- Holds a circuit board behind the front of a temperature controller, so that its display and keys meet their openings.
- Datum: the case's lower left front corner; x right, y back, z up.
- Board: 78 x 90 mm, upright, facing forward, centred at x = 48, z = 177, with its back at y = 9.5. It has M3 holes on 68 x 80 mm. Its plugs go in from behind, within 28 mm either side of its centre.
- Case wall on the left: inner face at x = 1.5, with holes for M3 screws at y = 18, z = 39 and 217.
- A power supply's front stands at y = 30, from x = 62 to the right.
- Load: a finger on the keys, 5 N at x = 72.5.
- The board is removed for repair with its mount. 300 a year.

Everything hangs from the left wall, and the supply leaves no depth beyond y = 30. An angle of 1.5 mm steel sheet does it, cut by laser, folded once and zinc-plated. Its face lies at y = 28 to 29.5.

Four clinched standoffs, 20 mm long, bring the board's back to y = 9.5. They sit flush at the rear, where only 0.5 mm is left.

A window of 56 x 80 mm lets the plugs through. It leaves strips 8 mm high above and below. A 5 N press on the far key bends these by less than 1 mm even without the board's help, and the board stiffens them.

The flange on the wall runs down as a narrow tongue to the lower hole. The screws are thus 178 mm apart, which keeps the display square. Clinched nuts in the flange let both be undone from outside the case.

The part in CadQuery (millimetres):

```python
"""Board carrier."""

import cadquery as cq

SHEET_T = 1.5
CARRIER_SCREWS = [(18, 39), (18, 217)]
CARRIER_Y = 28
HEAT_BOARD_AT = (48, 177)
HEAT_BOARD_HOLES = [(x, y) for x in (-34, 34) for y in (-40, 40)]
CLINCH_HOLE = 4.2

t, back = SHEET_T, CARRIER_Y + SHEET_T

# Folded sheet, bent with an inside radius of t
carrier = (
    cq.Workplane("XY", origin=(0, 0, 129))
    .moveTo(88, back)
    .lineTo(3 * t, back)
    .tangentArcPoint((t, back - 2 * t), relative=False)
    .lineTo(t, 11)
    .lineTo(2 * t, 11)
    .lineTo(2 * t, back - 2 * t)
    .tangentArcPoint((3 * t, CARRIER_Y), relative=False)
    .lineTo(88, CARRIER_Y)
    .close()
    .extrude(96)
)

# Leg below the side flange
leg = cq.Workplane("XY", origin=(t, 11, 31)).box(t, 14, 98, centered=False)
carrier = carrier.union(leg)

# Window and clinch holes for the heat board
board_plane = cq.Workplane("XZ", origin=(HEAT_BOARD_AT[0], back, HEAT_BOARD_AT[1]))
window = board_plane.rect(56, 80).extrude(t).edges("|Y").fillet(4)
board_holes = board_plane.pushPoints(HEAT_BOARD_HOLES).circle(CLINCH_HOLE / 2).extrude(t)
carrier = carrier.cut(window).cut(board_holes)

# Clinch holes for the carrier screws
screw_holes = (
    cq.Workplane("YZ", origin=(t, 0, 0))
    .pushPoints(CARRIER_SCREWS)
    .circle(CLINCH_HOLE / 2)
    .extrude(t)
)
result = carrier.cut(screw_holes)
```
